Inside a hose reel's spool, fuel has to get from a swivel on the axis out to the start of the hose. Design the pipe between them; it turns with the spool. Everything lies in one plane, square to the axis. Datum: the axis, with 0° where the pipe leaves the swivel radially.

- Inner end: a socket 18.1 mm in bore and 7 mm deep, with its floor 35.5 mm from the axis.
- Outer end: a socket 18.1 mm in bore and 26 mm deep, in the hose's tail. The pipe must leave along the tangent to a circle of 146.5 mm radius, touching it at 32° clockwise, and end 6 mm past that point.
- The spool's floor is 20.8 mm from the plane.
- Between the two ends stands the spool's wall, 131 to 132 mm from the axis. The pipe passes it through a window that reaches from 128 to 163 mm from the axis and is 100 mm wide, centred on a radial line at 20.5° clockwise, with 5.5 mm corner radii.

Diesel or oil at 20 bar, 24 on test; flow area at least that of a 15 mm bore. It can be seen and rained on. We have a brazing torch but no welding line. 4,000 a year.

One bend is enough: a radial leg, a turn of 122° and a short tangential leg. The tube is 18 x 1.2 mm stainless 304, mandrel-bent and polished, which needs no coating and brazes into both sockets with 0.1 mm on the diameter. Its 15.6 mm bore has 191 mm² of area against the 177 asked for.

Pressure hardly matters: at 24 bar the hoop stress is 2.4 x 15.6 / (2 x 1.2) = 16 MPa.

The bend radius is 38 mm, about twice the tube's diameter. The outer socket limits it from above, because it needs 26 mm of straight tube. At 38 mm the last leg is 29 mm long; at 40 mm it would be down to 25. The radial leg is then 69 mm, ample for the inner socket.

The tube's side clears the spool's floor by 11.8 mm, but the edge of the window in the wall by only 1.7 mm. That limits the bend radius from below: at 36 mm the tube would touch the edge.

CAD program (CadQuery, mm):

```python
"""Gooseneck."""

from math import cos, radians, sin
import cadquery as cq

NIPPLE_R = 20.5
NIPPLE_L = 22
NIPPLE_LAP = 7
NECK_TUBE_D, NECK_WALL, NECK_BEND_R, NECK_TANGENT, NECK_PAST = 18, 1.2, 38, -32, 18
BARB_L = 38
BARB_LAP = 26
LAYER_R = 146.5
NECK_BORE = NECK_TUBE_D - 2 * NECK_WALL
NECK_TURN = 90 - NECK_TANGENT
NECK_START, NECK_END = NIPPLE_R + NIPPLE_L - NIPPLE_LAP, NECK_PAST - BARB_L + BARB_LAP
NECK_REACH = (LAYER_R - NECK_BEND_R * (1 - sin(radians(NECK_TANGENT)))) / cos(radians(NECK_TANGENT))
NECK_BEFORE = -NECK_REACH * sin(radians(NECK_TANGENT)) - NECK_BEND_R * cos(radians(NECK_TANGENT))


def bend_point(turn):
    """Point on the bend after turning this many degrees."""
    a = radians(turn)
    return NECK_REACH + NECK_BEND_R * sin(a), NECK_BEND_R * (cos(a) - 1)


path = (
    cq.Workplane("XY")
    .moveTo(NECK_START, 0)
    .lineTo(NECK_REACH, 0)
    .threePointArc(bend_point(NECK_TURN / 2), bend_point(NECK_TURN))
    .polarLine(NECK_BEFORE + NECK_END, -NECK_TURN)
)

result = (
    cq.Workplane("YZ")
    .workplane(offset=NECK_START)
    .circle(NECK_TUBE_D / 2)
    .circle(NECK_BORE / 2)
    .sweep(path)
)
```
